Joining a mini bike pump's handle neck to its piston, the rod slides through a 4 mm long guide with an 8.24 mm bore. Neck and piston stand 132 mm apart, face to face, and each has a socket 12 mm deep that narrows from 8.3 to 8.05 mm, crossed 5.5 mm from its mouth by a 2.5 mm spring pin, both pins parallel. It takes 250 N of push end to end, and 30 N sideways at the handle, 159 mm out from the guide; it is wiped by rain and grit, every gram counts in a pocket, and 200,000 are needed each year.

Bending decides the section. The side push gives 30 × 159 = 4770 N·mm at the guide. An 8 mm tube with a 4 mm bore has a section modulus of 47 mm³, so it sees about 100 MPa, well inside 6061-T6 aluminium. As a column with a free end it would buckle at about 1,250 N, five times the push. The bore saves 5 g over a solid rod.

The tube is 156 mm long, 132 plus two sockets, so both ends bottom and the push goes straight through the end faces. The spring pins only hold against the pull, in 2.5 mm holes drilled 6.5 mm from each end.

It is drawn tube, faced to length, cross-drilled in a jig and polished, so that it slides easily in its guide. A 0.4 mm chamfer at each end leads it into the sockets. The bare surface will dull in salt.

CAD program (CadQuery, mm):

```python
"""Rod."""

import cadquery as cq

ROD_D = 8
ROD_L, ROD_BORE, ROD_CHAMFER = 132, 4, 0.4  # ROD_L: between neck and piston
SOCKET_L = 12
CROSS_D = 2.5
CROSS_Z = 5.5

rod = (
    cq.Workplane("XY", origin=(0, 0, -SOCKET_L))
    .circle(ROD_D / 2)
    .extrude(ROD_L + 2 * SOCKET_L)
    .faces("<Z or >Z")
    .edges()
    .chamfer(ROD_CHAMFER)
    .faces(">Z")
    .workplane()
    .hole(ROD_BORE)
)
cross_holes = (
    cq.Workplane("YZ")
    .pushPoints([(0, -CROSS_Z), (0, ROD_L + CROSS_Z)])
    .circle(CROSS_D / 2)
    .extrude(ROD_D, both=True)
)

result = rod.cut(cross_holes)
```
